- A robot's claw has two fingers linked by gear teeth. One is driven; the other swings freely on this piece.
- The free finger is printed nylon, 9 mm thick. Its hole can be made to suit, up to 14 mm across.
- Its underside must stay 0.3 mm above the claw frame, and it needs a little end play above too.
- An M4 screw goes through the middle into the frame. It must be fully tightened without pinching the finger.
- The finger swings through 35 degrees, some thousands of times a season, without oil.
- Load at stall: 70 N from the gear teeth and 12 N from the grip.
- Each robot has two claws, and one robot is built a year: two pieces.

The screw has to clamp something solid while the finger stays loose, so the piece is a flanged sleeve. It is 9.6 mm long under the flange, against a finger of 9 mm. That leaves 0.6 mm in all: 0.3 mm below and 0.3 mm above, with the finger at its proper height. But the sleeve goes in from above and can't hold the finger up: alone, it would let the finger sink by 0.3 mm and rub on the frame. A bought steel shim ring (DIN 988), 8 mm inside, 14 mm outside and 0.3 mm thick, therefore goes round the sleeve's foot, under the finger; 9.6 - 9 - 0.3 = 0.3 mm of end play then remains above. The ring is laid on the frame before the finger, one to each claw.

Phosphor bronze runs well against nylon without oil, and doesn't creep under the screw as a plastic sleeve would. With 8 mm outside diameter the pressure is 82 / (8 × 9) = 1.1 MPa, which is very low.

The 4.2 mm bore passes the screw. The flange, 12 mm across and 1.5 mm thick, keeps the finger down. It is turned and drilled in one chucking, so that bore and running surface are concentric; the flange's face is finished in a second. A 0.5 mm chamfer at the foot helps it into the finger and the ring.

The model, in FreeCAD:

```python
"""Finger bush."""

import FreeCAD as App
import Part
from FreeCAD import Vector

EDGE = 0.5
FINGER = 9
BUSH_D, BUSH_BORE, BUSH_FLANGE, BUSH_LIP, BUSH_LENGTH = 8, 4.2, 12, 1.5, FINGER + 0.6  # 0.3 for the bought shim ring under the finger, 0.3 of end play


def make_finger_bush():
    lead_in = Part.makeCone(BUSH_D / 2 - EDGE, BUSH_D / 2, EDGE)
    body = Part.makeCylinder(BUSH_D / 2, BUSH_LENGTH - EDGE, Vector(0, 0, EDGE))
    flange = Part.makeCylinder(BUSH_FLANGE / 2, BUSH_LIP, Vector(0, 0, BUSH_LENGTH))
    bore = Part.makeCylinder(BUSH_BORE / 2, BUSH_LENGTH + BUSH_LIP)
    return lead_in.multiFuse([body, flange]).cut(bore).removeSplitter()


result = make_finger_bush()
Part.show(result)
```
